This housing is the lower end of a robot's upper arm. It holds the shoulder drive and carries the arm tube at its side. z is the joint axis, with z = 0 at the drive's output face; x points to the tube. Sizes in mm.

- Drive: 90 flange, back at z = 46, then a 76 pilot to z = 53.5. Eight M3 screws, 3.3 kN each, on an 84 circle at 15° and 75°, repeated every 90°. Four 5.5 screw heads at 45°, repeated.
- A 102 rim turns at z = 0 to 4. It is screwed to the shoulder link, whose 108 face turns with it at z = 0; a 1 gap stays open there.
- Tube: outside 102, bore 93, end at x = 70, axis at z = 74. A 3 × 8 round key lies half in each part at y = -46.5, x = 76 to 84.
- Cap: 110 rim, tilted 27°, crossing the axis at z = 116, high toward the tube; 2.1 gasket gap. Ribs fit a 105 bore. Six 0.5 barbs at 30°, every 60°, catch 15 below the rim.
- Lead post: M3, 84 circle, 0°.
- Peak torque 105 N m. 300 a year.

A barrel with a side branch and a hollow inside is a cored casting, and at 300 a year sand is the affordable mould. I use A356 with 3.5 mm walls and bore only the seats.

The barrel is 110 mm outside, to match the cap. A 105 mm bore clears the turning rim by 1.5 mm and leaves a 2.5 mm wall. An inner flange, 6.5 mm thick, takes the drive from z = 46. Its eight screws grip by friction: 8 × 3,300 × 0.15 × 0.042 = 166 N m, against 105. Four 6 mm holes clear the drive's screw heads and also clock it.

The tube slides over a spigot 92.85 mm across and 20 mm long, and is bonded there. At peak torque the bond sees 105,000 / (π × 46.4² × 20) = 0.8 MPa. A groove takes the key. A 14 mm radius blends branch into barrel.

For the cap I mill six crescents, 0.8 mm deep, so the barbs have room and 1.7 mm of wall remains.

CAD program (CadQuery, mm):

```python
"""Arm root housing."""

import math
import cadquery as cq

# joint size
barrel = 110
centre = 74  # output face to the branch's axis
cap_top = 159  # and to the cap's end
cap_short = 15  # the cap's depth on the branch's side
cap_long = 71  # and opposite it
gear_d = 90
gear_width = 29
screws = 12  # on the reducer's outer circle, and on the output flange's rim
motor_d = 70

GEAR_Z = 10  # the reducer's output face
ADAPTER_T, CASE_FLANGE, LEDGE_T = 3, 4, 6.5
SEAM, SEAM_EDGE = 1, 0.3  # open gap between two links; it leads round the output flange's rim to the V-ring
LEAD_IN = 0.4
CLEAR = {3: 3.4}
HEAD_ROOM = 6  # round an M3 socket head
DOWEL_L = 8
WALL, STOCK = 3.5, 1.5  # castings: wall, and machining stock
SEAT_WALL = 2.5  # of the barrel, where it is bored for the cap's ribs and round the reducer
RIB_COUNT = 12
HOOK_COUNT = 6
HOOK_L = 15
CATCH_D, CATCH_W, CATCH_DEPTH = 20, 3, 0.8  # the crescents in the barrel's seat that the barbs snap into
GASKET_GAP = 2.1
PAST = 5

gear_circle = gear_d - 6
case_pilot = motor_d + 6
ledge = GEAR_Z + gear_width + ADAPTER_T + CASE_FLANGE  # the barrel's inner flange, which carries the drive
ledge_back = ledge + LEDGE_T
cast_back = ledge_back + STOCK
skirt = cap_seat = barrel - 2 * SEAT_WALL
seat_z = ledge_back + 6
spot_d = gear_circle + 7
slant = math.atan((cap_long - cap_short) / barrel)
cap_z = cap_top - (cap_short + cap_long) / 2

# The side outlet of the barrel. It ends in a spigot for a tube.
SPIGOT_WALL = 4.5
SPIGOT_REACH = 20
SPIGOT_PLAY = 0.15
KEY_W = 3.1  # its groove
KEY_RUN = (SPIGOT_REACH + DOWEL_L) / 2 + 0.2
branch_d = 102
branch_length = 70  # from the barrel's axis to the seam
blend = 14
socket = 4.5  # wall of the tube's end
throat = 3  # the spigot's bore begins this far before the seam
spigot = branch_d - 2 * socket
branch_bore = spigot - 2 * SPIGOT_WALL
branch_end = branch_length + SPIGOT_REACH


def half_section(*corners):
    """A closed outline through corners (diameter, z). A third number breaks that corner: a chamfer, or a radius if negative."""
    points = [(c[0] / 2, c[1]) for c in corners]
    sketch = cq.Sketch().polygon([*points, points[0]])
    for d, z, edge in (c for c in corners if len(c) > 2):
        corner = sketch.reset().vertices(cq.selectors.NearestToPointSelector((d / 2, z, 0)))
        if edge > 0:
            corner.chamfer(edge)
        else:
            corner.fillet(-edge)
    return sketch.reset()


def turned(*corners):
    """A solid of revolution about the barrel's axis."""
    return cq.Workplane("XZ").placeSketch(half_section(*corners)).revolve()


def turned_along_x(*corners):
    """A solid of revolution about the branch's axis."""
    plane = cq.Plane(origin=(0, 0, centre), xDir=(0, 0, 1), normal=(0, 1, 0))
    return cq.Workplane(plane).placeSketch(half_section(*corners)).revolve()


def polar(circle, angle, z=0):
    return (circle / 2 * math.cos(math.radians(angle)), circle / 2 * math.sin(math.radians(angle)), z)


def spaced(count, start=0):
    return [start + k * 360 / count for k in range(count)]


def gear_angles(cartridge):
    """The reducer's outer holes: a few hold the drive together, the others hold it in its barrel."""
    return [a for k, a in enumerate(spaced(screws, 180 / screws)) if (k % 3 == 1) == cartridge]


def rim_z(angle):
    """Height of the cap's rim over the barrel's seat."""
    return cap_z + polar(cap_seat, angle)[0] * math.tan(slant)


# The barrel with its branch blended in
spigot_d = spigot - SPIGOT_PLAY
branch = turned_along_x(
    (0, 0), (branch_d, 0), (branch_d, branch_length),
    (spigot_d, branch_length), (spigot_d, branch_end), (0, branch_end),
)
housing = (
    cq.Workplane("XY")
    .cylinder(2 * cap_top + 20, barrel / 2)
    .rotate((0, 0, 0), (0, 0, 1), 180)
    .union(branch)
    .edges("%BSPLINE")
    .fillet(blend)
)

# Cut to length: square at the seam, slanted under the cap
rim = cap_z - GASKET_GAP / math.cos(slant)
rise = 100 * math.tan(slant)
housing = housing.intersect(
    cq.Workplane("XZ")
    .polyline([(-100, SEAM), (100, SEAM), (100, rim + rise), (-100, rim - rise)])
    .close()
    .extrude(100, both=True)
)

# The hollow: skirt, inner flange, motor room with the cap's seat, and branch
room = barrel - 2 * WALL
branch_room = branch_d - 2 * WALL
back = branch_length - throat
hollow = (
    turned_along_x(
        (0, 0), (branch_room - 1, 0), (branch_room, back - 5, -2), (branch_bore, back, -1.5),
        (branch_bore, branch_end + PAST), (0, branch_end + PAST),
    )
    .cut(cq.Workplane("XY").circle(barrel / 2).extrude(cast_back + 3.5))  # the barrel's wall runs on up to the flange
    .union(
        turned(
            (0, -PAST),
            (skirt + 2 * SEAM_EDGE, -PAST),
            (skirt + 2 * SEAM_EDGE, SEAM),
            (skirt, SEAM + SEAM_EDGE),
            (skirt, ledge, -1),
            (case_pilot, ledge, LEAD_IN),
            (case_pilot, ledge_back),
            (spot_d, ledge_back),
            (spot_d, cast_back),
            (room, cast_back, -3),
            (room, seat_z),
            (cap_seat, seat_z),
            (cap_seat, cap_top + PAST),
            (0, cap_top + PAST),
        )
    )
)
housing = housing.cut(hollow)

for cartridge, d in ((False, CLEAR[3]), (True, HEAD_ROOM)):  # the wide holes take screw heads of the drive, and clock it
    housing = housing.cut(
        cq.Workplane("XY", origin=(0, 0, ledge))
        .pushPoints([polar(gear_circle, a)[:2] for a in gear_angles(cartridge)])
        .circle(d / 2)
        .extrude(LEDGE_T)
    )
housing = housing.cut(
    cq.Workplane("XY", origin=polar(gear_circle, 0, ledge)).circle(1.5).extrude(LEDGE_T)  # M3 for the harness's post
)

catch_circle = cap_seat - CATCH_D + 2 * CATCH_DEPTH  # through the centres of the crescents
for a in spaced(HOOK_COUNT, 360 / RIB_COUNT):
    place = polar(catch_circle, a, rim_z(a) - HOOK_L - CATCH_W / 2)
    housing = housing.cut(cq.Workplane("XY", origin=place).cylinder(CATCH_W, CATCH_D / 2))

# Lead-in and key groove at the end of the branch
housing = housing.cut(
    turned_along_x(
        (spigot - 2.6, branch_end + 0.5), (spigot + 1, branch_end + 0.5), (spigot + 1, branch_end - 1.3)
    )
)
key_plane = cq.Plane(origin=(branch_end, -spigot / 2, centre), xDir=(0, -1, 0), normal=(1, 0, 0))
housing = housing.cut(cq.Workplane(key_plane).circle(KEY_W / 2).extrude(-KEY_RUN))

result = housing
```
